The power cable of a servo motor ends under a cap on the housing's side. Design that cap: 50,000 a year, IP65, housing at 110 °C.

The housing's flat, 33 mm wide across the shaft, is z = 0; x runs along the shaft toward its tip. Two M2.5 x 8 screws go into the housing at (2.3, ±14.5), where there is 3.2 mm of thread. A 1 mm rubber gasket lies under the rim and should be squeezed to 0.8 mm.

The cable, 5.8 mm thick, leaves toward +x with its centre at z = 6.5. Round it, from x = 9.5 to 15, sits a rubber bush of 4.7 mm radius whose legs spread by 6° down to the flat. A metal ring crimped on the cable, 7.8 mm across and 4 mm long, must take a 50 N pull into the cap.

Wires come up at x = −9, over 14 mm of width. An earth screw at (−6.5, 11.2) stands 4.2 mm high. A second cable runs lengthwise above the cap: its underside is about 11 mm up at the rear end, 16 mm at x = −5 and 19 mm at x = 14. Stay below z = 20.

Sealing, holding the cable and covering its cores can all be one moulding, in flame-retardant PBT with 30% glass. It is 30 x 34 mm and 13.5 mm high, with 1.6 mm walls. At y = ±17 it overhangs the flat by 0.5 mm, which leaves 1.1 mm of the rim's width there to squeeze the gasket in full.

The end wall has an arch of 4.4 mm radius, with legs at the bush's own 6°. Screwing the cap down wedges it over the bush and squeezes the rubber by 0.3 mm.

Behind the bush, at x = 7.4, stands a forked wall with a 6 mm slot. The cable fits through; the 7.8 mm ring doesn't, and bears on 0.9 mm each side. Arch and fork both open toward the housing, so the cap drops over a finished cable and the mould needs no slide.

Feet 4.8 mm across reach 0.8 mm below the rim and set the gasket's squeeze. The screws seat at z = 5.5 in open recesses, which puts 2.5 mm of their length into the thread.

The roof slopes down to 5 mm at the rear, to leave room for the second cable. Where the roof reaches its full height, at x = −4, the cable passes over 2 mm above it.

The model, in CadQuery:

```python
"""Power cap."""

import math
import cadquery as cq

MOULD_DRAFT = 1
ROOT_R = 0.5  # in the inside corners of castings and mouldings
CLEAR = {2: 2.2, 2.5: 2.8, 3: 3.4, 4: 4.5}
SLIGHT_DRAFT = 0.5
GASKET_GAP = 0.8
CAP_WALL = 1.6
CAP_L = 30
CAP_W = 34
CAP_H = 13.5
CAP_EAVE, CAP_SLOPE_L, CAP_SHOULDER, CAP_TOP_W = 5, 11, 7, 30
CAP_SCREW, CAP_SEAT, CAP_RECESS_W = (2.3, 14.5), 5.5, 6
CAP_FOOT_D = 4.8
POWER_LEAD_H = 6.5
BUSH_R = 4.7
BUSH_TAPER = 6
BUSH_SQUEEZE = 0.3
FORK_AT, FORK_W, FORK_SLOT = 7.4, 15.4, 6  # a pull on the lead goes through its crimp ring into this wall of the cap


def turned(point, angle):
    c, s = math.cos(math.radians(angle)), math.sin(math.radians(angle))
    return (point[0] * c - point[1] * s, point[0] * s + point[1] * c)


def both_sides(point):
    return [(point[0], point[1]), (point[0], -point[1])]


def facing_back(points):
    return [(-x, y, *rest) for x, y, *rest in points]


def lean(height, angle):
    return height * math.tan(math.radians(angle))


def figure(points):
    """A sketch through the points; a third number rounds that corner."""
    corners = [point[:2] for point in points]
    sketch = cq.Sketch().polygon([*corners, corners[0]])
    for x, y, *radius in points:
        if radius:
            sketch = sketch.vertices(cq.selectors.NearestToPointSelector((x, y, 0))).fillet(radius[0]).reset()
    return sketch


def creases(part, z):
    """The edges above that z at which two faces meet at an angle."""
    found = []
    for edge in part.Edges():
        if edge.Center().z > z + 0.01:
            middle = edge.positionAt(0.5)
            pair = [face.normalAt(middle) for face in part.Faces() if any(edge.isSame(other) for other in face.Edges())]
            if math.degrees(pair[0].getAngle(pair[-1])) > 5:
                found.append(edge)
    return found


def cap_recesses(width, depth):
    """The two screw recesses, open to the cap's sides."""
    return (
        cq.Workplane("XY", origin=(0, 0, CAP_H))
        .pushPoints(both_sides((CAP_SCREW[0], CAP_SCREW[1] + 3)))
        .slot2D(6 + width, width, 90)
        .extrude(-depth, taper=MOULD_DRAFT)
    )


def cap_form(wall):
    """The power cap's outside or, with a wall, the room under it."""
    x, y, top = CAP_L / 2 - wall, CAP_W / 2 - wall, CAP_H - wall
    draft = lean(top - GASKET_GAP, MOULD_DRAFT)
    side = figure([(-x, GASKET_GAP), (x, GASKET_GAP), (x - draft, top + 0.01, 0.8), (CAP_SLOPE_L - CAP_L / 2 + wall / 3, top + 0.01),
                   (draft / 3 - x, CAP_EAVE - wall / 2, 0.8)])
    flank = [(y, GASKET_GAP), (y - draft / 2, CAP_SHOULDER - wall / 6), (CAP_TOP_W / 2 - 0.75 * wall, top, 0.8)]
    end = figure([*flank, *facing_back(flank)[::-1]])
    return (
        cq.Workplane("XZ", origin=(0, CAP_W, 0)).placeSketch(side).extrude(2 * CAP_W)
        .intersect(cq.Workplane("YZ", origin=(-CAP_L, 0, 0)).placeSketch(end).extrude(2 * CAP_L))
        .cut(cap_recesses(CAP_RECESS_W + 2 * wall, CAP_H - (0 if wall else CAP_SEAT)))
    )


def lead_arch(radius, taper, start, length):
    """An arch round the power lead from x = start, whose legs spread down to the housing by that angle."""
    y, rise = turned((radius, 0), taper)
    spring = POWER_LEAD_H + rise
    foot = y + lean(spring, taper)
    return (
        cq.Workplane("YZ", origin=(start, 0, 0))
        .moveTo(y, spring)
        .threePointArc((0, POWER_LEAD_H + radius), (-y, spring))
        .lineTo(-foot, 0)
        .lineTo(foot, 0)
        .close()
        .extrude(length)
    )


def cap_room():
    """The room under the cap. Behind the end wall stands a box for the bush, whose back is the fork."""
    outer, inner = FORK_W / 2, FORK_W / 2 - CAP_WALL
    side = [(FORK_AT, outer, 1.5), (CAP_L / 2, outer), (CAP_L / 2, inner), (FORK_AT + CAP_WALL, inner, 0.8)]
    box = figure([*[(x, -y, *r) for x, y, *r in side], *side[::-1]])
    room = cap_form(CAP_WALL).cut(
        cq.Workplane("XY", origin=(0, 0, CAP_H - 1)).placeSketch(box).extrude(1 - CAP_H, taper=SLIGHT_DRAFT)
    )
    return (
        room.newObject(creases(room.val(), GASKET_GAP)).fillet(ROOT_R)
        .union(lead_arch(FORK_SLOT / 2, MOULD_DRAFT, FORK_AT - 1, CAP_WALL + 2))
        .union(lead_arch(BUSH_R - BUSH_SQUEEZE, BUSH_TAPER, CAP_L / 2 - CAP_WALL - 1, CAP_WALL + 2))
    )


screws = cq.Workplane("XY").pushPoints(both_sides(CAP_SCREW))

cap = (
    cap_form(0)
    .cut(cap_room())
    .union(screws.circle(CAP_FOOT_D / 2).extrude(GASKET_GAP))  # feet that limit the gasket's squeeze
    .cut(cq.Workplane("XY").pushPoints(both_sides(CAP_SCREW)).circle(CLEAR[2.5] / 2).extrude(CAP_H))
)

result = cap
```
